- One sheet of the fixed iron core of an eight-pole, three-phase motor; the stack is 25.2 mm long.
- Datum: motor axis.
- Outside: bonded into a 62 H7 bore.
- Inside: rotor 34.2 in diameter, 0.4 mm running clearance.
- Twelve coils, one round each tooth, wound in place by a 1.8 mm needle. Each has 49 turns of 0.61 mm wire, 7.32 mm along the tooth and 2.73 mm thick at most.
- Slot lining: 0.27 mm a side with play, with lips that leave about 0.5 mm less mouth than the iron.
- About 0.7 T at the bore, alternating at up to 733 Hz.
- Sheets must line up on pins when stacked.
- 216,000 a year.

At 733 Hz eddy losses call for thin, low-loss sheet, so I take M270-35A at 0.35 mm; 72 sheets make 25.2 mm. At 216,000 a year a progressive die is the clear process.

The bore is 35 mm, which gives the 0.4 mm clearance. The outside is 61.94 mm and leaves a thin film for the bond. One tooth collects the flux of 35π / 12 = 9.16 mm of bore; at 4.1 mm wide it carries 0.7 x 9.16 / 4.1 = 1.6 T, and the rest of the pitch is left for copper. The slot mouth is 3.3 mm, so 2.8 mm remains between the lining's lips for the needle.

The yoke is 2.1 mm thick at its thinnest, behind the middle of each slot. The four R0.8 stacking notches sit behind teeth, where it is about 3 mm thick.

The model, in CadQuery:

```python
"""Stator lamination."""

from math import cos, radians, sin, tan
import cadquery as cq

SLOTS = 12
SHEET_T = 0.35
STATOR_D, STATOR_BORE = 61.94, 35
TOOTH_W, SHOE_AT, YOKE_AT, SLOT_MOUTH, SLOT_R, TIP_R = 4.1, 18.4, 27.9, 3.3, 0.3, 0.5
NOTCH_R, NOTCHES = 0.8, 4


def slope(length, angle):
    return length * tan(radians(angle))


def tooth_side(at):
    """A point on the side of the tooth next to the slot along X."""
    half = radians(180 / SLOTS)
    return at * cos(half) + TOOTH_W / 2 * sin(half), at * sin(half) - TOOTH_W / 2 * cos(half)


def slot_cutter(start=STATOR_BORE / 2 - 1):
    """One slot along X, with its mouth to the bore."""
    half, mouth = 180 / SLOTS, SLOT_MOUTH / 2
    shoe, root = tooth_side(SHOE_AT), tooth_side(YOKE_AT)
    tip, apex = (shoe[0] + slope(shoe[1] - mouth, half), mouth), (YOKE_AT / cos(radians(half)), 0)
    upper = [(start, mouth), tip, shoe, root]

    def at_mouth(edge):
        return abs(abs(edge.Center().y) - mouth) < 0.01

    return (
        cq.Workplane("XY")
        .polyline([(x, -y) for x, y in upper] + [apex] + upper[::-1])
        .close()
        .extrude(SHEET_T)
        .edges("|Z")
        .filter(lambda e: not at_mouth(e))
        .fillet(SLOT_R)
        .edges("|Z")
        .filter(lambda e: at_mouth(e) and e.Center().x > start + 0.01)
        .fillet(TIP_R)
    )


def toothed_ring(outside, bore):
    slot = slot_cutter()
    ring = cq.Workplane("XY").circle(outside / 2).circle(bore / 2).extrude(SHEET_T)
    for i in range(SLOTS):
        ring = ring.cut(slot.rotate((0, 0, 0), (0, 0, 1), (i + 0.5) * 360 / SLOTS))
    return ring


# The notches line the sheets up on the stacking pins
notches = (
    cq.Workplane("XY")
    .polarArray(STATOR_D / 2, 0, 360, NOTCHES)
    .circle(NOTCH_R)
    .extrude(SHEET_T)
)

result = toothed_ring(STATOR_D, STATOR_BORE).cut(notches)
```
